The spray tank's wall is 3 mm polyethylene (HDPE), too thin to hold the fittings that screw into its underside. Each of the two ports needs a threaded boss: 400 a year.

Datum is the tank's outer skin, on the port's axis, which stands square to it. The tank has an 18 mm hole there. The fittings have an M12 x 1.5 stem, 9 mm long, and seal with a flat face under a hexagon 17 mm across its flats.

Pressure is only the liquid's height, about 0.02 bar, but hoses tug on the fittings and one carries a lever that is turned by hand. The joint to the tank must never leak, and sees crop chemicals inside and rain outside.

Glue hardly holds on polyethylene, so I make the boss of HDPE too and spin-weld it to the tank. That asks for a round piece, which suits turning and tapping from bar in one chucking.

A spigot of 17.8 mm fills the wall's hole and centres the boss as it spins. A flange 26 mm across and 3 thick lies on the skin and gives a ring of about 276 mm² to weld, well outside the thread, to take the tug of the hoses.

Above the flange it tapers to 20 mm at 8 mm high. That end face supports the whole hexagon, which is 19.6 across its corners. The thread runs right through, 11 mm in all, so the 9 mm stem engages fully: six turns, where the bare wall would give two.

The part in build123d (millimetres):

```python
"""Port boss."""

from build123d import *

TANK_WALL = 3
PORT_D = 18
PORT_THREAD = 12
PORT_H = 8


def outline(points, plane=Plane.XY, rounds=()):
    """A polygon on a plane; rounds: (corner, radius) pairs."""
    with BuildSketch(plane) as sketch:
        Polygon(*points, align=None)
        for corner, radius in rounds:
            fillet(sketch.vertices().sort_by_distance((*corner, 0))[0], radius)
    return sketch.sketch


PORT_OUTSIDE = [(PORT_D / 2 - 0.1, -TANK_WALL), (PORT_D / 2 - 0.1, 0), (13, 0), (13, 3), (10, PORT_H)]

with BuildPart() as boss:
    revolve(outline([(PORT_THREAD / 2, -TANK_WALL), *PORT_OUTSIDE, (PORT_THREAD / 2, PORT_H)], Plane.XZ), Axis.Z)

result = boss.part
```
